The lid of a benchtop laboratory machine needs an outer cover over its metal frame. Users grip and press it at the front. Positions are in mm from the window's centre at the lid plate's underside: y to the rear, z up.

- Cabinet below: 475 wide, and the cover lies flush with its sides; flat deck from y −254 to 238, at z −7
- Lid plate inside: 467.8 wide, y −244.4 to 233.4
- Frame: ledge at z 23.4 supports the cover round the window; inside it a rim 441 across rises to z 26
- Hinge posts: 12 wide, x ±141, y 218.5 to 231.5, up to z 19.5, on feet 22 wide up to z −1; pin axis at y 225, z 13; the lid opens 65°
- Fixing: four ABS bosses, 11 across, glued under the cover's top at x ±203, y −218 and x ±210, y 196; they stand on the lid plate from z 3 to 23.4, and M3 screws hold them from below
- Hand force: up to 40 N at the front edge
- Nearby metal up to 65 °C; wiped with 70% ethanol
- 300 a year

This is a cover 475 × 485 mm and only 26 mm deep. An injection mould of that size would not pay at 300 a year, so I form it from ABS sheet and trim it. The wall is 2.6 mm, without ribs. ABS keeps its shape at 65 °C; how the corners stand repeated ethanol is to be tested.

The sides lean 3° to leave the mould, and the top edge is rounded at 7 mm, which also suits the hand. Front corners have a 24 mm radius, rear ones 10 mm.

The round opening is 444 mm across and leaves 1.5 mm round the frame's rim. Only a narrow band remains at the sides, but it lies on the frame's ledge.

The rear wall stands 12 mm behind the hinge pins and swings down as the lid opens. Two slots, 24.3 mm wide and 21.5 mm high, let it pass the posts and their feet. Its lower edge turns at √(12² + 13²) = 17.7 mm from the pin, and the deck is 20 mm away.

CAD program (build123d, mm):

```python
"""Lid shell. Here the window's centre is at y = 42; x and z are as in the brief."""

from build123d import *

SIDE = 237.5
BACK = 280
AXIS_Y = 42
LID_H = 26
SHELL = 2.6
LID_DRAFT = 3
LID_FRONT = -206
LID_BACK = 279
SHELL_HOLE_R = 222
HINGE_X = (141, -141)
NOTCH = 24.3
UP = (Align.CENTER, Align.CENTER, Align.MIN)
CUT = Mode.SUBTRACT


def outline(points):
    """A polygon; a third number rounds that corner."""
    with BuildSketch() as sketch:
        Polygon(*[p[:2] for p in points], align=None)
        for x, y, r in (p for p in points if len(p) == 3):
            fillet(sketch.vertices().sort_by_distance((x, y, 0))[0], r)
    return sketch.sketch


def lid_outline(inset):
    x, front, back = SIDE - inset, LID_FRONT + inset, LID_BACK - inset
    return outline([(-x, front, 24 - inset), (x, front, 24 - inset), (x, back, 10 - inset), (-x, back, 10 - inset)])


def lid_form(inset):
    """The lid's outer shape, or the shape that lies so far inside it."""
    with BuildPart() as part:
        with BuildSketch():
            add(lid_outline(inset))
        extrude(amount=LID_H - inset, taper=LID_DRAFT)
        fillet(part.edges().group_by(Axis.Z)[-1], 7 - inset)
    return part.part


with BuildPart() as part:
    add(lid_form(0))
    add(lid_form(SHELL), mode=CUT)
    with Locations((0, AXIS_Y)):
        Hole(SHELL_HOLE_R)
    with Locations(*[(x, BACK) for x in HINGE_X]):
        Box(NOTCH, 20, LID_H - 4.5, align=UP, mode=CUT)

result = part.part
```
